An overhead stay stops a heavy cabinet door when it is open. This pin links the stay to the door: it sits in the stay's free end and slides along a slot in the top of the door. The stay is a flat bar 30 wide and 5 mm thick, with a 12.2 hole 540 from its pivot. However the door stands, the stay is within 40° of the slot's direction. Its underside runs 11.5 above the door's top rail, whose wall is 2 thick and whose slot is 12.5 wide. The stay must not sag onto the rail, and the pin must not climb out of the slot. When someone pulls on the open door, take 900 N sideways on the pin. The air is oily. Each collector has three, so 180 are needed a year.

The pin has four sections in line, so it is turned in one piece from S355, and the lowest then gets two milled flats.

The top is a spigot of 12 x 5 that fills the stay's hole and is welded there. Below it comes a collar of 20 diameter and 11 high. It leaves 0.5 mm over the rail, so the stay slides freely, and if it sags the collar lands on the rail and spans the 12.5 slot. The lower pin is 10 long, which puts its tip 7.5 mm below the rail's wall; its first 4 mm are a neck of 12 diameter, and the rest is a foot.

The foot is there because a plain round pin can climb out. Only weight and friction hold that down: a lift of 9.5 mm frees it, about 12 N bends the stay that far, and a pull on the door acts below the stay and so bends its end upward too. The foot is 6 mm high and 20 in diameter, milled to 11.8 across two flats, with the long way across the stay. The neck's 4 mm take the 2 mm wall, and the stay can rise 1.5 mm before the foot meets it. With the stay 40° off the slot, the foot still reaches about 20 mm across it, over 3 mm past each edge, and can't pass. The 900 N act 15 mm under the stay's middle and press the foot up against the wall with 1.5 x 13,500 / 540 = 38 N, which is little.

The foot enters the slot with the stay held square to it, before the stay's other end is bolted on. It has 0.7 mm to spare there, so that paint in the slot doesn't catch it. The fitting order must therefore hang each door, the rear one too, before its stay is bolted on, and the stay is unbolted before a door is lifted off. The foot is set across the stay by eye when the pin is welded, as a few degrees don't matter.

Under 900 N, the lever from the stay's underside to the middle of the rail's wall is 12.5 mm. On a 12 mm section that gives 11,250 / 170 = 66 N/mm², low for S355.

A 1 mm chamfer helps the tip into the slot. Pin and stay are zinc plated together.

The model, in build123d:

```python
"""Slide pin. Welded in the door stay, which lies along x and whose underside is z = 0; its collar rides on the rail, and its foot holds it in the slot"""

from build123d import *

SLIDE_PIN_D, SLIDE_PIN_L, SLIDE_COLLAR_D, SLIDE_COLLAR_H = 12, 10, 20, 11
SLIDE_FOOT_D, SLIDE_FOOT_W, SLIDE_FOOT_H = 20, 11.8, 6  # diameter, width across the flats, height
LINK_T = 5


def turned(*profile):
    """A piece turned about z from its (radius, z) outline."""
    with BuildPart() as part:
        with BuildSketch(Plane.XZ):
            with BuildLine():
                Polyline(*profile, close=True)
            make_face()
        revolve(axis=Axis.Z)
    return part.part


r, collar, tip = SLIDE_PIN_D / 2, SLIDE_COLLAR_D / 2, -SLIDE_COLLAR_H - SLIDE_PIN_L

foot, flat, top = SLIDE_FOOT_D / 2, SLIDE_FOOT_W / 2, tip + SLIDE_FOOT_H

with BuildPart() as part:
    add(turned((0, tip), (foot - 1, tip), (foot, tip + 1), (foot, top), (r, top), (r, -SLIDE_COLLAR_H),
               (collar, -SLIDE_COLLAR_H), (collar, 0), (r, 0), (r, LINK_T), (0, LINK_T)))
    with BuildSketch(Plane.XZ):  # what is milled off beside the flats, with their chamfers at the tip
        side = Polygon((flat, top), (flat, tip + 1), (flat - 2, tip - 1), (2 * foot, tip - 1), (2 * foot, top), align=None)
        mirror(side, Plane.YZ)
    extrude(amount=foot, both=True, mode=Mode.SUBTRACT)

result = part.part
```
